Needed: a cover for the wringer in a mop bucket's lid, 200,000 a year. It is the visible face round the wringing slot. Sizes in mm from the centre of the bucket's rim top; x right, y back, z up.

- Lid opening: 159 wide, y -19 to 82. The lid's surface is an arc of R630 that peaks at y 80, z -6.
- Screws: 2.9 mm, from below, 7.3 mm deep, at (±43.75, -10.5) from z -22.9 and (±36, 62) from z -16.7.
- Mop head: 120 x 15, back at y 35; 25 mm pole behind it.
- Scraper: 4.4 mm pins at y 0, z -32, in open forks at x ±66; blade 3.2 thick, flat on top at x ±8.75 and ±43.75, to stop at 40° above level.
- Spring legs at x -63.9 and 56.7 rise rearward at 40°, upper side 3.8 from the pin axis.
- Roller axles: 4 mm, y 44, z -23.5, in open forks at x ±51.6 and ±59. The rollers, 18 across and 4.6 wide, turn between the forks at x ±55.3.
- A snag lifts the blade's edge, 25 from its pins, with 60 N.

Everything this cover holds comes from below, so I keep the top plain and put the work on its underside. It is injection-moulded PP with a straight pull. The 2.2 mm panel follows the lid's arc, with a rib round its edge and a 0.5 mm seam.

Thin fingers reach down to 0.4 mm above the pins and axles. They close the forks without pinching anything that must turn.

Four ribs end on a 40° plane and stop the blade. A frame of cross ribs ties them together, and two ribs run on to the front screws, because a snag pushes up here. The rear cross rib also bears on the springs' legs.

The bosses are 6.4 mm with 2.3 mm pilots, cored 8.6 mm deep so that the visible face has less plastic to sink over. The slot is 129.6 mm wide with a sloping entry that widens most at the back, and its pole notch is 35 mm wide.

CAD program (FreeCAD, mm):

```python
"""Wringer cover. z = 0 is the bucket's foot, so the rim top, from which the brief measures, is at z = HEIGHT."""

import FreeCAD as App
import Part
from FreeCAD import Vector
from math import copysign, radians, sqrt, tan

DRAFT, RIB_DRAFT = 1, 0.6
SLACK = 0.4
RIB = 1.6
HEIGHT = 370
RIM_W = 212
LID_WALL = 2.2
PLATE = 2.6
LID_Z = HEIGHT + PLATE
SLOT_EDGE_R = 1
BASIN_W, BASIN_L, BASIN_Y, BASIN_BOW, BASIN_R, BASIN_DRAFT = 162, 171, -2, (500, 700), 28.5, 2
DECK_Y, DECK_Z, DECK_R = 80, HEIGHT - 6, 630  # the deck falls in an arc from its top at the back
SLOT_W, STEP_W, NOTCH_W = 129.6, 83, 35
DRY_SLOT = (17.5, 39.2, 43, 72.5)  # y of the front, the back, the step and the end of the pole notch
CHUTE_Z, LIP_Z = 322, 355  # lower ends of the room under the cover and of the cover's entry
DRY_ENTRY = (LIP_Z + 1, (4.5, 4, 9))
TRAY_FRONT, TRAY_R, LEDGE, SEAM = -19, 11, 1, 0.5
BOSS_D = 6.4
BOSS_H = 8.2
PILOT_D = 2.3
BLADE_Y = 0
BLADE_Z = 338
BLADE_OPEN = 40
BLADE_T = 3.2
PIN_D = 4.4
RIB_PITCH = 17.5
CRADLE_X = [k * RIB_PITCH for k in (-2.5, -0.5, 0.5, 2.5)]  # x of the ribs that stop the scraper
SCREWS = [(x * side, y) for x, y in ((CRADLE_X[-1], -10.5), (36, 62)) for side in (-1, 1)]
BEAM_Y = (BLADE_Y - PIN_D / 2, BLADE_Y + 5.8)  # a frame of ribs across the cover; its rear rib bears on the springs' legs
ROLLER_X = 55.3
ROLLER_Y = 44
ROLLER_Z = 346.5
ROLLER_W = 4.6
AXLE_D, CHEEK = 4, 2.2
CHEEK_X = ROLLER_W / 2 + 0.3 + CHEEK / 2
WIRE_D = 1.2
COIL_R = 3.2
LEG_SEAT = COIL_R + WIRE_D / 2


def slope(angle):
    return tan(radians(angle))


def loft(*wires):
    return Part.makeLoft(list(wires), True, True)


def outline(z, points):
    """A closed wire at z through points (x, y, radius).

    The radius is that of the arc that leads to the point: 0 for a line, positive to bulge to the left of the way.
    """
    edges = []
    for (x0, y0, _), (x1, y1, radius) in zip(points, points[1:] + points[:1]):
        start, end = Vector(x0, y0, z), Vector(x1, y1, z)
        if radius:
            way = end - start
            sag = abs(radius) - sqrt(radius**2 - (way.Length / 2) ** 2)
            left = Vector(-way.y, way.x, 0).normalize()
            middle = (start + end) * 0.5 + left * copysign(sag, radius)
            edges.append(Part.Arc(start, middle, end).toShape())
        else:
            edges.append(Part.LineSegment(start, end).toShape())
    return Part.Wire(edges)


def block(x, y0, y1, width, z0, z1, angle=RIB_DRAFT):
    """A rectangle at z0, drawn up or down to z1; it narrows on the way by the angle."""
    height = abs(z1 - z0)
    inset = height * slope(angle)
    a, b = width / 2, (y1 - y0) / 2
    wedge = Part.makeWedge(-a, 0, -b, -b + inset, -a + inset, a, height, b, b - inset, a - inset)
    # The wedge narrows along its y
    turn = App.Rotation(Vector(1, 0, 0), 90 if z1 > z0 else -90)
    wedge.Placement = App.Placement(Vector(x, (y0 + y1) / 2, z0), turn)
    return wedge


def band(y0, y1, width, radius):
    """The outline of a rounded rectangle."""
    x, r = width / 2, radius
    return outline(
        0,
        [
            (-x + r, y0, -r),
            (x - r, y0, 0),
            (x, y0 + r, -r),
            (x, y1 - r, 0),
            (x - r, y1, -r),
            (-x + r, y1, 0),
            (-x, y1 - r, -r),
            (-x, y0 + r, 0),
        ],
    )


def deck_z(y, depth=0):
    return DECK_Z - DECK_R + sqrt((DECK_R - depth) ** 2 - (y - DECK_Y) ** 2)


def under_deck(depth):
    """All that lies deeper than this under the deck."""
    x = -RIM_W / 2
    front, middle, back = [Vector(x, y, deck_z(y, depth)) for y in (-150, 0, 150)]
    arc = Part.Arc(front, middle, back).toShape()
    rest = Part.makePolygon([back, Vector(x, 150, 300), Vector(x, -150, 300), front])
    return Part.Face(Part.Wire([arc] + rest.Edges)).extrude(Vector(RIM_W, 0, 0))


def basin_inset(z):
    return (LID_Z - z) * slope(BASIN_DRAFT)


def tray_outline(z, inset):
    """A straight front, and sides and a back that bow outward."""
    front = TRAY_FRONT + inset - basin_inset(deck_z(TRAY_FRONT))
    front_r = TRAY_R - inset
    side_r, back_r, corner_r = (r - LEDGE - inset for r in (*BASIN_BOW, BASIN_R))

    # Centres of the right side's bow, the back's bow and the corner between them
    side = Vector(BASIN_W / 2 - BASIN_BOW[0], BASIN_Y, 0)
    back = Vector(0, BASIN_Y + BASIN_L / 2 - BASIN_BOW[1], 0)
    way = back - side
    reach = side_r - corner_r
    along = (reach**2 - (back_r - corner_r) ** 2 + way.Length**2) / (2 * way.Length)
    across = sqrt(reach**2 - along**2)
    corner = side + way * (along / way.Length) + Vector(-way.y, way.x, 0) * (across / way.Length)

    # Centre of the front corner
    y = front + front_r
    front_corner = Vector(side.x + sqrt((side_r - front_r) ** 2 - (y - side.y) ** 2), y, 0)

    ends = [
        Vector(front_corner.x, front, 0),
        side + (front_corner - side).normalize() * side_r,
        side + (corner - side).normalize() * side_r,
        back + (corner - back).normalize() * back_r,
    ]
    right = [(p.x, p.y) for p in ends]
    left = [(-p.x, p.y) for p in ends]
    radii = [front_r, side_r, corner_r]
    radii = [0] + radii + [back_r] + radii[::-1]
    return outline(z, [(px, py, r) for (px, py), r in zip(left + right[::-1], radii)])


def tray(inset, angle=BASIN_DRAFT):
    """The room under the cover."""
    low = inset + (LID_Z - CHUTE_Z) * slope(angle)
    return loft(tray_outline(CHUTE_Z, low), tray_outline(LID_Z, inset))


def t_slot(front, back, step, notch, grow, z):
    """The outline of a slot for the mop's head, with a notch for its pole."""
    x1, x2, x3 = (w / 2 + grow for w in (SLOT_W, STEP_W, NOTCH_W))
    y0, y1, y2, y3 = front - grow, back + grow, step + grow, notch + grow
    r1, r2, r3 = 2 + grow, 4.5 - grow, 5 + grow
    return outline(
        z,
        [
            (-x1 + r1, y0, 0),
            (-x1, y0 + r1, r1),
            (-x1, y1 - r1, 0),
            (-x1 + r1, y1, r1),
            (-x2, y1, 0),
            (-x2, y2, 0),
            (-x3 - r2, y2, 0),
            (-x3, y2 + r2, -r2),
            (-x3, y3 - r3, 0),
            (-x3 + r3, y3, r3),
            (x3 - r3, y3, 0),
            (x3, y3 - r3, r3),
            (x3, y2 + r2, 0),
            (x3 + r2, y2, -r2),
            (x2, y2, 0),
            (x2, y1, 0),
            (x1 - r1, y1, 0),
            (x1, y1 - r1, r1),
            (x1, y0 + r1, 0),
            (x1 - r1, y0, r1),
        ],
    )


def entry(slot, z, flare, grow):
    """The sloping way into a slot, from z up to just above the deck; flare: at its ends, front and back."""
    front, back = slot[0] - grow, slot[1] + grow
    y = (front + back) / 2
    tilt = App.Rotation(Vector(0, 0, 1), Vector(0, y - DECK_Y, DECK_R))
    lower = band(front + 0.2, back - 0.2, SLOT_W + 2 * grow - 0.4, 2 + grow)
    upper = band(front - flare[1] - y, back + flare[2] - y, SLOT_W + 2 * (grow + flare[0]), 5 + grow)
    lower.Placement = App.Placement(Vector(0, 0, z - 0.4 * grow), App.Rotation())
    upper.Placement = App.Placement(Vector(0, y, deck_z(y) + 1), tilt)
    return loft(lower, upper)


def above_blade(rise):
    """All that lies higher than this over the middle of the scraper when it is open."""
    room = Part.makeBox(300, 300, 100, Vector(-150, -150, rise))
    return room.rotated(Vector(0, 0, 0), Vector(1, 0, 0), BLADE_OPEN).translated(Vector(0, BLADE_Y, BLADE_Z))


def tower_z(y):
    return deck_z(y) - LID_WALL - BOSS_H


def dry_entry(grow):
    top = DECK_Z + 1
    slot = loft(
        t_slot(*DRY_SLOT, grow, LIP_Z),
        t_slot(*DRY_SLOT, grow + (top - LIP_Z) * slope(6), top),
    )
    return slot.fuse(entry(DRY_SLOT, *DRY_ENTRY, grow))


def make_cover():
    top = DECK_Z + 1
    # Panel with a rib round its edge
    cover = (
        tray(SEAM)
        .cut(under_deck(LID_WALL + 3))
        .cut(tray(SEAM + 2.3, -RIB_DRAFT).common(under_deck(LID_WALL)))
        .fuse(dry_entry(LID_WALL))
    )
    for x in (-ROLLER_X, ROLLER_X):
        cover = cover.cut(block(x, ROLLER_Y - 11.5, ROLLER_Y - 1.5, ROLLER_W + 1.4, LIP_Z - 1, top, -DRAFT))

    # The scraper's upper stops, tied by cross ribs and to the front screws; fingers that close the forks; screw bosses
    pin_top = BLADE_Z + PIN_D / 2 + SLACK
    parts = []
    for x in CRADLE_X:
        rib = block(x, BLADE_Y - PIN_D / 2, DRY_SLOT[0] - 1, RIB, top, pin_top)
        parts.append(rib.common(above_blade(BLADE_T / 2)))
    beams = block(0, *BEAM_Y, SLOT_W + LID_WALL + RIB, top, BLADE_Z + 8).cut(
        block(0, BEAM_Y[0] + RIB, BEAM_Y[1] - RIB, SLOT_W + LID_WALL - RIB, top, BLADE_Z + 8, -RIB_DRAFT)
    )
    parts.append(beams.common(above_blade(LEG_SEAT)))
    for x, y in SCREWS[:2]:
        parts.append(block(x, TRAY_FRONT + 1.5, BLADE_Y, RIB, top, tower_z(y)))
    for side in (-1, 1):
        x = side * (SLOT_W + LID_WALL) / 2
        parts.append(block(x, BLADE_Y - PIN_D / 2, BLADE_Y + PIN_D / 2, RIB, top, pin_top))
        for cheek in (ROLLER_X - CHEEK_X, ROLLER_X + CHEEK_X):
            parts.append(
                block(
                    side * cheek,
                    ROLLER_Y - AXLE_D / 2,
                    ROLLER_Y + AXLE_D / 2,
                    RIB,
                    top,
                    ROLLER_Z + AXLE_D / 2 + SLACK,
                )
            )
    pilots = []
    for x, y in SCREWS:
        z = tower_z(y)
        foot = Vector(x, y, z)
        parts.append(Part.makeCone(BOSS_D / 2, BOSS_D / 2 + (top - z) * slope(RIB_DRAFT), top - z, foot))
        pilots.append(Part.makeCylinder(PILOT_D / 2, BOSS_H + 0.4, foot))
    cover = cover.multiFuse(parts).cut(pilots)

    cover = cover.common(under_deck(0)).cut(dry_entry(0)).removeSplitter()
    # The deck is the widest of the cylinders
    deck = max((f for f in cover.Faces if isinstance(f.Surface, Part.Cylinder)), key=lambda f: f.Surface.Radius)
    rim = [w for w in deck.Wires if not w.isSame(deck.OuterWire)][0]
    return cover.makeFillet(SLOT_EDGE_R, rim.Edges)


result = make_cover()
Part.show(result)
```
